Along a drone's spray boom, each nozzle needs a holder that grips the boom, feeds the nozzle and passes liquid on to the next one. Sizes are from the boom's axis, at the nozzle's centre.

- Boom: round tube, 16 mm outside. The holder slides on from the end and must then neither slip nor turn.
- Nozzle valve: M10 x 1 thread, 9 mm long, pointing up into a seat 39 mm below the axis; body 16 mm across.
- Hose fittings: two, M8 x 1, 9 mm long, 12 mm across, parallel to the boom and 24 mm below it. Their seats are 16 mm to each side.
- All three fittings bring O-rings that need flat faces.
- Pressure: 5 bar, with crop chemicals.
- Low weight, as it hangs far out.
- 720 a year.

Every joint in the liquid's path is a possible leak, so ring, stem and ports are one piece, and the fittings' O-rings seal on its own end faces. Glass-filled nylon is light and doesn't corrode. At 720 a year, a mould for one shape can be shared over every nozzle.

The ring is 24 mm outside and 16 mm long. A 1.5 mm slit on top, drawn together by an M3 screw through an ear, makes it grip the tube.

The stem's 9.1 mm bore ends 4 mm short of the boom. It is 15.8 mm outside, so its wall is 3.4 mm. That is thick for such a bore, and 5 bar gives only 0.5 x (15.8² + 9.1²) / (15.8² - 9.1²) = 1.0 MPa at the bore's surface. Threads need more: an 18 mm boss leaves 4 mm round the first 7 mm of the M10, and 15 mm ports leave about 3.2 mm round the M8 at their mouths.

Cores form the three bores, and the threads are tapped afterwards, 11 mm deep for 9 mm fittings. Ring and ports have 1 degree of draft on the outside. If the three bores and the ring's hole were straight, the nylon would shrink tight onto their cores, of which the stem's is 27 mm long. So each has 0.5 degrees: the stem's bore narrows from 9.1 mm at its mouth to 8.6 mm at its end, the ports' bores narrow inward from 7.1 mm to 6.8 mm, and the ring's hole widens from 16 mm in the middle, where it grips first, to 16.1 mm at both ends. From mouths of 9 and 7 mm, the usual tapping sizes, the bores would be 0.07 mm too narrow for the threads where the fittings end; the 0.1 mm more prevents that.

CAD program (FreeCAD, mm):

```python
"""Nozzle hanger. One piece all round the liquid: the O-rings of the fittings seal on its own flat faces."""

import math

import FreeCAD as App
import Part
from FreeCAD import Vector

SIDES = (1, -1)
CLEAR = {3: 3.4, 4: 4.5, 5: 5.5, 6: 6.6}  # clearance holes of metric screws
SLIT = 1.5  # through the ring's top and the ear
BOOM_D = 16
HANGER_D, HANGER_W, HANGER_EAR, HANGER_SCREW_Z, HANGER_DRAFT = 24, 16, (11, 19), 14.8, 1
STEM_D, STEM_END, STEM_ROOF, STEM_THREAD, STEM_BOSS = 16, -39, -12, 10, (18, 7)
PORT_Z, PORT_X, PORT_D, PORT_THREAD, FINE_PITCH = -24, 16, 15, 8, 1
TAP_DEPTH = 11
CORE_DRAFT, TAP_ROOM = 0.5, 0.1  # the bores' mouths are wider by TAP_ROOM, so that the draft leaves them wide enough for the threads


def draft_cone(radius, length, taper, at, direction):
    """A round bar that narrows by the taper angle along its direction."""
    end_radius = radius - length * math.tan(math.radians(taper))
    return Part.makeCone(radius, end_radius, length, at, direction)


def ear_profile(x):
    """The ear's outline at x, with its upper corners rounded."""
    inset = abs(x) * math.tan(math.radians(HANGER_DRAFT))
    y, z, r = HANGER_EAR[0] / 2 - inset, HANGER_EAR[1] - inset, 1 - inset
    k = r * (1 - math.sqrt(0.5))
    return Part.Wire([
        Part.LineSegment(Vector(x, -y, 0), Vector(x, y, 0)).toShape(),
        Part.LineSegment(Vector(x, y, 0), Vector(x, y, z - r)).toShape(),
        Part.Arc(Vector(x, y, z - r), Vector(x, y - k, z - k), Vector(x, y - r, z)).toShape(),
        Part.LineSegment(Vector(x, y - r, z), Vector(x, r - y, z)).toShape(),
        Part.Arc(Vector(x, r - y, z), Vector(x, k - y, z - k), Vector(x, -y, z - r)).toShape(),
        Part.LineSegment(Vector(x, -y, z - r), Vector(x, -y, 0)).toShape(),
    ])


def hanger_blank():
    """The nozzle hanger before it is cored: a slit ring round the boom, a stem and two hose ports."""
    stem = Part.makeCylinder(STEM_D / 2 - 0.1, -STEM_END - BOOM_D / 4, Vector(0, 0, STEM_END))
    parts = [Part.makeCylinder(STEM_BOSS[0] / 2, STEM_BOSS[1], Vector(0, 0, STEM_END))]
    for s in SIDES:
        out = Vector(s, 0, 0)
        parts.append(draft_cone(HANGER_D / 2, HANGER_W / 2, HANGER_DRAFT, Vector(0, 0, 0), out))
        parts.append(Part.makeLoft([ear_profile(0), ear_profile(s * HANGER_W / 2)], True, True))
        parts.append(draft_cone(PORT_D / 2, PORT_X, HANGER_DRAFT, Vector(0, 0, PORT_Z), out))
    blank = stem.multiFuse(parts).removeSplitter()

    for s in SIDES:
        blank = blank.cut(draft_cone(BOOM_D / 2, HANGER_W, -CORE_DRAFT, Vector(0, 0, 0), Vector(s, 0, 0)))

    y = SLIT / 2
    y_end = y + HANGER_W * math.tan(math.radians(HANGER_DRAFT))
    outline = Part.makePolygon([
        Vector(-HANGER_W, -y_end, 0),
        Vector(0, -y, 0),
        Vector(HANGER_W, -y_end, 0),
        Vector(HANGER_W, y_end, 0),
        Vector(0, y, 0),
        Vector(-HANGER_W, y_end, 0),
        Vector(-HANGER_W, -y_end, 0),
    ])
    return blank.cut(Part.Face(outline).extrude(Vector(0, 0, HANGER_D)))


HANGER_MOUTHS = [((0, 0, STEM_END), (0, 0, 1), STEM_THREAD), *[((s * PORT_X, 0, PORT_Z), (-s, 0, 0), PORT_THREAD) for s in SIDES]]

hanger = hanger_blank()
for (at, inward, d), deep in zip(HANGER_MOUTHS, (STEM_ROOF - STEM_END, PORT_X, PORT_X)):
    at, inward = Vector(*at), Vector(*inward)
    hanger = hanger.cut(draft_cone((d - FINE_PITCH + TAP_ROOM) / 2, deep, CORE_DRAFT, at, inward))
    hanger = hanger.cut(Part.makeCylinder(d / 2, TAP_DEPTH, at, inward))  # M10 x 1 and M8 x 1
hanger = hanger.cut(Part.makeCylinder(CLEAR[3] / 2, HANGER_D, Vector(0, -HANGER_D / 2, HANGER_SCREW_Z), Vector(0, 1, 0)))

result = hanger
Part.show(result)
```
